A socket's square flange must seal against a painted box outdoors, and the seal must stay on the flange while the installer offers it up.

Measured from the flange's flat back:
- The flange is 103.6 mm square there, with corners of about 10 mm radius and an edge nearly 15 mm high.
- Its back bears on the seal along a wall 2.3 to 2.5 mm thick, which follows the edge and cuts across each corner inside the screws.
- Four 12 mm bosses on an 84 mm square stand 2.4 mm proud and stop on the panel.
- The panel's opening is 96 mm across and must stay clear.
- Water to IP67, sun, -40 to 95 °C.
- 20,000 a year.

EPDM stands weather and this range of temperature, and a compression mould gives pad and border in one piece.

The pad is 3 mm thick. The bosses meet the panel at 2.4 mm, so it is always squeezed by 0.6 mm, or 20%, whatever the torque. Its 13 mm holes clear the bosses by 0.5 mm all round, and its centre hole matches the 96 mm opening.

To hold itself on, the gasket has a raised border that stands 4 mm up the flange's edge. Inside it measures 101.8 mm, so it stretches by 1.8 mm, a little under 2%, over the 103.6 mm flange. No glue is needed. The border is about 4 mm thick, near the pad's 3 mm, and its outer top edge is rounded to 1 mm.

The model, in build123d:

```python
"""Flange gasket. Its border is stretched round the flange, and the screws' bosses pass through its holes."""

from build123d import *

PLAY = 0.25
FLANGE = 104
FLANGE_CORNER = 10
BOLT_PITCH = 84
BOLT_BOSS = 12
BORDER, BORDER_H, BORDER_EDGE = 3, 7, 1
GASKET_T, STRETCH = 3, 1.1
CUTOUT = 96  # the panel's hole

with BuildPart() as gasket:
    with BuildSketch(Plane.XY.offset(-GASKET_T)):
        RectangleRounded(FLANGE + 2 * BORDER, FLANGE + 2 * BORDER, FLANGE_CORNER + BORDER)
        Circle(CUTOUT / 2, mode=Mode.SUBTRACT)
        with GridLocations(BOLT_PITCH, BOLT_PITCH, 2, 2):
            Circle(BOLT_BOSS / 2 + 2 * PLAY, mode=Mode.SUBTRACT)
    extrude(amount=BORDER_H)
    fillet(gasket.faces().sort_by(Axis.Z)[-1].outer_wire().edges(), BORDER_EDGE)
    with BuildSketch():
        RectangleRounded(FLANGE - 2 * STRETCH, FLANGE - 2 * STRETCH, FLANGE_CORNER - STRETCH)
    extrude(amount=BORDER_H, mode=Mode.SUBTRACT)

result = gasket.part
```
